- Encloses a gearmotor, joins it to a worm-gear housing and takes the worm's thrust.
- Datum: the worm's axis, and the plane through the output shaft; distances run backward.
- Housing: M10 x 0.5 thread, then a 10.6 mm sealing bore from 11.4, which opens from 12.4 on to 11.04 mm at its rear face at 13.
- Thrust bearing: 8 mm across, rear face at 8.0. Bronze bush for the worm's end: 7 mm outside, 2 mm wide, starting there.
- Motor: 12 mm across, from 14 to 51, with a hexagon nose, 6 mm across flats, reaching forward to 10.2.
- End plug: 12.14 mm across, from 51.1 to 54.1. O-ring at the housing: 9 x 1 mm.
- Outside: guide eyes of 13.8 mm.
- Loads: 385 N of thrust in a grip, 585 N in overload; 0.26 N m from the motor.
- IP67. 1,500 a year.

A 13.8 mm eye outside and a 12 mm motor inside leave little wall. With a 13.6 mm skin and a 12.1 mm bore it is 0.75 mm, so the tube is turned from 7075-T6 in two chuckings and anodised.

The front end backs the thrust bearing. The thread is 2.2 mm long; 585 N shears it with about 585 / (π x 9.7 x 1.1) = 17 MPa.

Behind the bush seat a hexagon of 6.03 mm is broached. It takes a hollow 6 mm key, which clears the worm's end, to tighten the tube, and afterwards the motor's nose, so no outside flats are needed and the motor cannot turn.

The O-ring groove has a 9 mm floor. A step 10.5 mm across and 0.3 mm long keeps the ring away from the housing's mouth. The rear mouth is opened by 0.2 mm a side to start the end plug.

CAD program (CadQuery, mm):

```python
"""Motor tube."""

import math

import cadquery as cq

LEAD_IN = 0.3
TAIL = 13
WORM_BUSH = (3, 7, 2)
THRUST_BEARING = (3, 8, 3.5)
THRUST_SEAT = -4.5
THRUST_END = THRUST_BEARING[2] - THRUST_SEAT
TUBE_D, TUBE_BORE, TUBE_THREAD, TUBE_NECK, MOTOR_FACE = 13.6, 12.1, 10, 9, 14
TUBE_PILOT = 1.2
GLAND_W = 1.3
TUBE_STEP = 0.3
TUBE_STEP_D = 10.5
THREAD_FROM, GLAND_FROM, GLAND_TO = THRUST_END + TUBE_PILOT, TAIL - TUBE_STEP - GLAND_W, TAIL - TUBE_STEP
HEX, HEX_PLAY = 6, 0.03  # the tube's socket takes the key that tightens it, and then the motor's nose
MOTOR_L = 37
PLUG_L = 3
PLUG_GAP = 0.1

SIDE = "XZ"  # half section of the tube: X is the radius, Z runs along the worm's axis


def barrel(diameter, z0, z1, edge=LEAD_IN):
    """Profile corners of a round with both edges broken."""
    return [(diameter / 2 - edge, z0), (diameter / 2, z0 + edge), (diameter / 2, z1 - edge), (diameter / 2 - edge, z1)]


def bored(outside, bore=0):
    return [(bore / 2, outside[0][1]), *outside, (bore / 2, outside[-1][1])]


def tube_end(motor):
    return MOTOR_FACE + motor + PLUG_GAP + PLUG_L


def tube_profile(motor):
    neck, thread, skin = TUBE_NECK / 2, TUBE_THREAD / 2, TUBE_D / 2
    return [*barrel(TUBE_NECK, THRUST_END, 0, 0.15)[:2], (neck, THREAD_FROM), *barrel(TUBE_THREAD, THREAD_FROM, 0)[:2], (thread, GLAND_FROM),
            (neck, GLAND_FROM), (neck, GLAND_TO), (TUBE_STEP_D / 2, GLAND_TO), (TUBE_STEP_D / 2, TAIL), (skin, TAIL), (skin, tube_end(motor))]


motor = MOTOR_L

tube = (
    cq.Workplane(SIDE)
    .polyline(bored([*tube_profile(motor), (TUBE_BORE / 2 + 0.2, tube_end(motor)), (TUBE_BORE / 2, tube_end(motor) - 0.5), (TUBE_BORE / 2, MOTOR_FACE)]))
    .close()
    .revolve(360, (0, 0), (0, 1))
)
bush_seat = cq.Workplane("XY", origin=(0, 0, THRUST_END)).circle(WORM_BUSH[1] / 2).extrude(WORM_BUSH[2])

hex_corner = (HEX + HEX_PLAY) / 2 / math.cos(math.pi / 6)
hex_points = [(hex_corner * math.cos(i * math.pi / 3), hex_corner * math.sin(i * math.pi / 3)) for i in range(6)]
socket = cq.Workplane("XY").polyline(hex_points).close().extrude(MOTOR_FACE)

result = tube.cut(bush_seat).cut(socket)
```
